All lines of an ion source enter through this part, which is also its vacuum wall. Datum: its air face and the axis.

- Mounting flange, air side: CF200 copper gasket, 222 mm outside, knife edge on 216.9 mm; 24 M8 bolts on 188 mm, from 7.5°.
- Neck, vacuum side: 200 mm bore, foot 23 mm from the datum, eight M6 screws on 224 mm, from 22.5°.
- Four feedthroughs, welded on the vacuum side: 19.9 mm spigots at (55, ±30) and (-55.5, ±27.7) mm.
- Gas tube, 6.35 mm, welded in on the axis.
- Air side: three M6 pillars on 140 mm, from 0°; a switch with M2 screws at (-69.5, ±4.75) mm.

It must pass a 248 mm bore. It holds 1 bar against 1e-7 mbar, takes 315 N·m and 750 N across the axis from the neck's foot, and is baked at 150 °C. Build rate: 40 a year.

Welds and a knife edge in one piece call for 304L stainless, turned and then drilled and milled. At 240 mm across it clears the port by 4 mm all round.

Threads set the thickness, not pressure: 1 bar gives about 1.24 × 0.1 × (108/26)² = 2 MPa. The M8 holes are drilled 16.75 mm deep, so in 26 mm they leave 9 mm of sound metal before the vacuum. The neck's M6 holes come from the other side and stop nearly 7 mm short of the gasket groove.

The M8 bolts stand inside the gasket, in air, and can be worked from the air side. The neck's load, 23 mm from their joint, adds at most 4 × (315 + 750 × 0.023) / (24 × 0.188) = 295 N to one.

The knife edge lies 0.65 mm below the face, where a bench cannot dent it. Outside it the groove is on the vacuum side, where the rim closes on the mounting flange and would trap air. Two radial slots in the air face, at 0° and 180°, vent it: they are 2 mm wide and run from the groove's outer wall to the plate's edge. They are 1.25 mm deep, like the groove; the gasket fills 1 mm of that, and a slot no deeper than this would end against its edge. A spigot 199.8 mm across and 3 mm high centres the neck. The feedthrough holes are 20 mm and the gas hole 6.5 mm, close enough to locate the parts for welding.

CAD program (build123d, mm):

```python
"""Feedthrough plate."""

from math import cos, radians, sin, tan
from build123d import *

def polar(r, angle):
    return r * cos(radians(angle)), r * sin(radians(angle))


def angles(n, start):
    return [start + 360 * i / n for i in range(n)]


def bolt_circle(d, n, start=0):
    return [polar(d / 2, a) for a in angles(n, start)]


def at(points, z, down=False):
    return [Pos(x, y, z) * Rot(180 * down, 0, 0) for x, y in points]


PITCH = {2: 0.4, 3: 0.5, 4: 0.7, 5: 0.8, 6: 1, 8: 1.25}
LEAD_ANGLES = SCREEN_ANGLE, ACCEL_ANGLE = 180 + 26.5, 180 - 26.5
NECK_D = 240
NECK_BORE = 200
NECK_TAP = 12
NECK_SCREWS = bolt_circle(224, 8, 22.5)
CF_T = 26
CF_TIP = 0.65
CF_FLOOR = 1.2
CF200 = (222.2, 216.9, 201.4)
SEAL_BOLTS = bolt_circle(188, 24, 7.5)
SEAL_TAP = 13
SPIGOT_L = 3
TUBE_HOLE = 6.5
PORT_X, PORT_Y, PORT_D, DC_R = 55, 30, 20, 62
RF_PORTS, DC_PORTS = [(PORT_X, -PORT_Y), (PORT_X, PORT_Y)], [polar(DC_R, a) for a in LEAD_ANGLES]
PORTS = RF_PORTS + DC_PORTS
CAN_BORE = 161
PILLAR_TAP = 12
PILLARS = bolt_circle(140, 3)
SWITCH_REACH = 11
SWITCH_TAP = 5
SWITCH_HOLES = [(0, -4.75), (0, 4.75)]
SWITCH_X = SWITCH_REACH - CAN_BORE / 2
SWITCH_SCREWS = [(SWITCH_X, y) for _, y in SWITCH_HOLES]


def stepped(z, *steps):
    """The outline of a turned piece from z on: each step is a diameter and the height at which it ends."""
    starts = [z, *(end for _, end in steps)]
    return [(d / 2, level) for (d, end), start in zip(steps, starts) for level in (start, end)]


def knife_recess(wall, knife, inner=0, z=0, land=0):
    root = z - CF_TIP - ((wall - knife) / 2 - land) * tan(radians(20))
    return [(inner / 2, z - CF_FLOOR), (knife / 2 - 0.2, z - CF_FLOOR), (knife / 2, z - CF_TIP),
            *[(wall / 2 - land, root)] * bool(land), (wall / 2, root), (wall / 2, z), (inner / 2, z)]


PLATE_OUTSIDE = stepped(-CF_T, (NECK_BORE - 0.2, SPIGOT_L - CF_T), (NECK_D, 0))
PLATE_GROOVE = knife_recess(*CF200, land=1)
# Slots through the rim vent the groove outside the knife edge to the vacuum; they are as deep as the groove
VENTS, VENT_W, VENT_DEPTH = bolt_circle(NECK_D, 2), 2, -min(z for _, z in PLATE_GROOVE)


def closed(outline):
    return Face(Wire.make_polygon([(r, 0, z) for r, z in outline]))


def section(outline):
    """The face between an outline and the axis."""
    return closed([*outline, (0, outline[-1][1]), (0, outline[0][1])])


def holes(places, d, depth=None):
    with Locations(*places):
        Hole(d / 2, depth)


def tapped(places, d, depth):
    holes(places, d, depth)
    holes(places, d - PITCH[d], depth + 3 * PITCH[d])


with BuildPart() as part:
    revolve(section(PLATE_OUTSIDE))
    revolve(closed(PLATE_GROOVE), mode=Mode.SUBTRACT)
    with Locations(*VENTS):
        Box(NECK_D - CF200[0] + 1, VENT_W, 2 * VENT_DEPTH, mode=Mode.SUBTRACT)
    holes(PORTS, PORT_D)
    Hole(TUBE_HOLE / 2)
    tapped(SEAL_BOLTS, 8, SEAL_TAP)
    tapped(PILLARS, 6, PILLAR_TAP)
    tapped(SWITCH_SCREWS, 2, SWITCH_TAP)
    tapped(at(NECK_SCREWS, SPIGOT_L - CF_T), 6, NECK_TAP)

result = part.part
```
